A plastic water reservoir in a benchtop autoclave has to stand above the base, so that its mouth meets the filler in the cabinet's top. Design what it stands on. The datum is the point on the base under the reservoir's centre; x is to the right, y to the rear, in mm.

- The reservoir, 160 in x by 220 in y, sits with its flat floor 207 above the base.
- Three M12 fittings at (-20, 25), (15, 12) and (50, 13) and an M16 gland at (50, 70) pass down through that floor. Their nuts are tightened from below, and hoses and a pipe lead down from them.
- Load: 6.2 kg of water, 0.8 of tank, 0.5 of copper coil and 0.5 of fittings, about 80 N.
- The base has M4 threads at x ±60, y ±138.
- Room: the vessel's jacket is at x -90, cables at x 93, a partition at y -157.
- Drips and damp air are normal.
- Yearly need: 400.

A bridge folded from one strip does this job: a flat top, two legs and two feet turned outward, with four bends and no welds. Its sides stay open, so a spanner reaches the nuts and the hoses can leave to the left or right.

The sheet is 2 mm galvanised DX51D, laser cut and folded. It stands in damp air, and the zinc protects it without a coating step.

The top is 250 mm long and 166 mm wide, a little more than the reservoir's floor. Taken as a simple beam, it sees 80 × 250 / 8 = 2,500 N mm. Where two fitting holes lie side by side, 141 mm of width is left, which gives 2,500 / (141 × 2² / 6) = 27 MPa.

The holes are 12.5 and 16.5 mm. The reservoir's own fittings pass through both floors, and their nuts clamp it to the stand, so it needs no strap. The feet reach 22 mm beyond the legs and take the four base screws.

The model, in OpenSCAD:

```openscad
// Tank stand.

$fn = 96;

UNDER = 40;
PLATE = 2;
BASE_T = 3;
FLOOR = UNDER + BASE_T;
TANK_Z = 250;
TANK_PORTS = [[-20, 25], [15, 12]];  // to the pump, to the drain
FLOAT = [50, 13];  // the float switch
OVERFLOW = [50, 70];
STAND_W = 166;
STAND_L = 250;
STAND_SCREWS = [for (x = [-60, 60], side = [-1, 1]) [x, side * (STAND_L / 2 + 13)]];

eps = 0.01;

half = STAND_L / 2;
high = TANK_Z - FLOOR;
t = PLATE;

// Quarter arc from angle a to angle b, as points.
function arc(centre, r, a, b) =
    let (n = $fn / 4)
    [for (i = [0 : n]) let (w = a + (b - a) * i / n) centre + r * [cos(w), sin(w)]];

function flip(points) =
    [for (i = [len(points) - 1 : -1 : 0]) [-points[i][0], points[i][1]]];

// Centres of the bends at the foot and at the top.
foot_bend = [half + t, 2 * t];
top_bend = [half - 2 * t, high - 2 * t];

side = concat(
    [[half + 22, 0], [half + 22, t]],
    arc(foot_bend, t, 270, 180),
    arc(top_bend, 2 * t, 0, 90)
);
under = concat(
    arc(top_bend, t, 90, 0),
    arc(foot_bend, 2 * t, 180, 270)
);

// Holes along z, at spots given in x and y.
module bores(d, spots, start, end) {
    for (s = spots)
        translate([s[0], s[1], start])
            cylinder(d = d, h = end - start);
}

module tank_floor_holes(high) {
    bores(12.5, concat(TANK_PORTS, [FLOAT]), 0, high + eps);
    bores(16.5, [OVERFLOW], 0, high + eps);
}

difference() {
    rotate([90, 0, 90])
        linear_extrude(height = STAND_W, center = true)
            polygon(concat(side, flip(side), flip(under), under));
    tank_floor_holes(high);
    bores(4.5, STAND_SCREWS, -eps, t + eps);
}
```
